- A free-standing post under the outer edge of a machine's service platform.
- Datum: shop floor.
- It stands on an anchored foot plate, 260 mm square, with its top at 10 mm.
- It carries the platform's edge joist, which is 50 mm wide with its underside at 4,895 mm. The joist's outer face is flush with the post's.
- Load: allow 15 kN down, for deck, machinery and people. There is no bracing between floor and platform, as people walk there; other posts hold the platform sideways.
- Indoors, dusty.
- 40 a year.

Nothing steadies this post over almost five metres, so buckling decides and crushing doesn't matter. A closed square tube is equally stiff both ways and gives a flat seat for the joist.

A 100 × 5 tube in S235 has a second moment of 2.77 × 10⁶ mm⁴. Over 4,885 mm with hinged ends it buckles at π² × 210,000 × 2.77 × 10⁶ / 4,885² = 241 kN, some sixteen times the load. A 50 × 3 tube would buckle at 17 kN, hardly above the 15 it must carry.

That reserve is wanted. The joist lies flush with the post's outer face, so its load comes down 25 mm off the axis, and sooner or later somebody will drive a pallet truck into it.

It is sawn square to 4,885 mm and painted, with no holes; both ends are welded.

The model, in OpenSCAD:

```openscad
// Tall post, drawn lying down: X is up, and x = 0 is its foot, on the foot plate 10 mm above the shop floor.

$fn = 96;

FOOT_T = 10;
DECK_Z = 5000;
DECK_T = 5;
JOIST = [50, 100, 6];
POST = [100, 5];
JOIST_Z = DECK_Z - DECK_T - JOIST[1];
eps = 0.01;

size = POST;
length = JOIST_Z - FOOT_T;

module centred(side, r) {
    offset(r = r)
        square(side - 2 * r, center = true);
}

// A hollow section [side, wall] along X.
module box_tube(size, length) {
    side = size[0];
    t = size[1];
    rotate([90, 0, 90])
        difference() {
            linear_extrude(length)
                centred(side, 1.5 * t);
            translate([0, 0, -eps])
                linear_extrude(length + 2 * eps)
                    centred(side - 2 * t, 0.5 * t);
        }
}

box_tube(size, length);
```
